Two M12 inductive sensors watch two flags on the rear shaft end of a worm gearbox, and need a holder on the gearbox's rear face. The flags have a radius of 28 mm and turn 16.5 and 38.5 mm behind that face; the sensors look at them from the right, level with the shaft, across a gap of 0.9 mm that can be set, and their two 4.3 mm leads have to be tied 64 mm below the shaft and 20 mm to its right. The face has a 60 mm spigot, 2.5 mm high, and M6 threads 26.5 mm to the right of the shaft, 26.5 mm above and below it; from 8 mm behind the face on, a cam box leaves room only down to 49 mm below the shaft; there is coolant mist, and the yearly number is 400.

The sensors point across the shaft and the threads point along it, so the holder is an angle. I cut it by laser from 3 mm S235, bend it once and zinc-plate it.

One leg lies on the gearbox, with a round notch of 61 mm diameter for the spigot and two 6.6 mm holes for the M6 threads. The other leg stands 46 mm from the shaft's axis, 18 mm outside the flags, which leaves room for a nut on each side of the sheet to set the gap. Its two 12.5 mm holes are 22 mm apart, one for each flag. The first hole's edge is only 4 mm from the bend, so I drill it after bending to keep it round.

The angle is 76 mm high and ends 38 mm below the shaft, 11 mm above the cam box. Only a flat tongue goes lower, to 68 mm, close against the gearbox where the box doesn't reach. A slot of 7 × 3.5 mm in it takes the cable tie.

The model, in CadQuery:

```python
"""Index sensor bracket."""

import cadquery as cq

SENSOR_SHEET = 3
REDUCER_SIDE = 36.5
INDEX_BRACKET_X = 46
FLANGE_SCREW_R = 37.5
REDUCER_COLLAR = (24, 42)
FLAG_T = 4
FLAG_SPACER_L = 9
FLAG_Y, FLAG_STEP = REDUCER_COLLAR[1] + FLAG_SPACER_L, FLAG_T + 2 * FLAG_SPACER_L  # from the reducer's middle
TIE_SLOT = (7, 3.5)
TIE_BAR_W = 20
INDEX_TIE_XZ = (20, -64)
INDEX_SENSORS = [(FLAG_Y + FLAG_T / 2 + y, 0) for y in (0, FLAG_STEP)]


def angle_sheet(corner, legs, thickness, width):
    """Sheet bent square at the corner, with legs along +y and -x, and an inside radius of one thickness."""
    x, y = corner
    return (
        cq.Workplane("XY", origin=(0, 0, -width / 2))
        .polyline([
            (x, y),
            (x, y + legs[0]),
            (x - thickness, y + legs[0]),
            (x - thickness, y + thickness),
            (x - legs[1], y + thickness),
            (x - legs[1], y),
        ])
        .close()
        .extrude(width)
        .edges(cq.selectors.NearestToPointSelector((x - thickness, y + thickness, 0)))
        .fillet(thickness)
        .edges(cq.selectors.NearestToPointSelector((x, y, 0)))
        .fillet(2 * thickness)
    )


x, z = INDEX_TIE_XZ
back = cq.Workplane("XZ", origin=(0, REDUCER_SIDE, 0))
side = cq.Workplane("YZ", origin=(INDEX_BRACKET_X, 0, 0))

bracket = angle_sheet((INDEX_BRACKET_X + SENSOR_SHEET, REDUCER_SIDE), (56, 31), SENSOR_SHEET, 76)

# the tongue to which the two leads are tied
tongue = (
    back.center(x, (z - 4) / 2)
    .rect(TIE_BAR_W, 4 - z)
    .extrude(-SENSOR_SHEET)
    .edges("|Y")
    .fillet(3)
)

result = (
    bracket.union(tongue)
    .cut(back.center(x, z + 6).slot2D(*TIE_SLOT).extrude(-SENSOR_SHEET))
    .cut(back.circle(61 / 2).extrude(-SENSOR_SHEET))
    .cut(back.polarArray(FLANGE_SCREW_R, -45, 90, 2).circle(6.6 / 2).extrude(-SENSOR_SHEET))
    .cut(side.pushPoints(INDEX_SENSORS).circle(12.5 / 2).extrude(SENSOR_SHEET))
)
```
